This piece carries the drive torque of a robotic mower from a steel gearbox shaft into a moulded, glass-filled nylon wheel. The shaft is 8 mm in diameter with one flat 3 mm from its centre. The flat runs 14 mm inward from a shoulder, beyond which an M6 thread projects 15.5 mm. A nut on it clamps the wheel's 3 mm end wall toward the shoulder. The fixed motor housing ends 14.5 mm inside the shoulder. The wheel's centre boss is 26 mm across and must keep at least 2.5 mm of nylon all round. Torque peaks at 5 N m in both directions, and the nylon should see no more than 20 MPa. It runs in wet grass. With two in each mower, 60,000 are needed a year.

On the shaft's flat, 5 N m gives a peak pressure of about 160 MPa over 13.5 mm of length. Steel takes that, nylon doesn't. The hub therefore grips the flat inside and offers the wheel a much larger shape outside.

A hexagon 17 mm across flats and 16 mm long brings the pressure in the nylon down to about 8 MPa. Its corners, rounded 1 mm, leave about 3 mm of nylon in the boss.

The bore is a D, 0.1 mm over the shaft. It ends in a 2.5 mm floor with a 6.05 mm hole for the thread. The nut clamps this floor against the shaft's shoulder, so the hub can't slide along the shaft. It can still rock a little: at about 1.6 kN, which brings the nylon under the nut's 12 mm washer to its 20 MPa, friction at the shoulder holds only some 0.8 N m. A harder reversal turns the hub through the play of the D, about 1° to either side.

Every feature lies along one axis, so the part is pressed and sintered to shape with no machining of the D. Stainless powder resists the wet grass.

CAD program (CadQuery, mm):

```python
"""Wheel hub. z = 0 is its open end, toward the motor; the shaft's shoulder lies at z = 13.5."""

import math
import cadquery as cq

SHAFT_D = 8
SHAFT_FLAT = 3
HUB_LENGTH = 16
HUB_FLOOR = 2.5
HUB_AF = 17


def flatted(d, flat):
    """The section of a shaft with one flat toward +x."""
    half = math.sqrt((d / 2) ** 2 - flat**2)
    return cq.Workplane("XY").moveTo(flat, half).threePointArc((-d / 2, 0), (flat, -half)).close()


hub = (
    cq.Workplane("XY")
    .polygon(6, HUB_AF / math.cos(math.radians(30)))
    .extrude(HUB_LENGTH)
    .edges("|Z")
    .fillet(1)
)
hub = hub.cut(flatted(SHAFT_D + 0.1, SHAFT_FLAT + 0.05).extrude(HUB_LENGTH - HUB_FLOOR))
# the wheel nut clamps the floor against the shaft's shoulder
hub = hub.cut(cq.Workplane("XY").circle(6.05 / 2).extrude(HUB_LENGTH))

result = hub
```
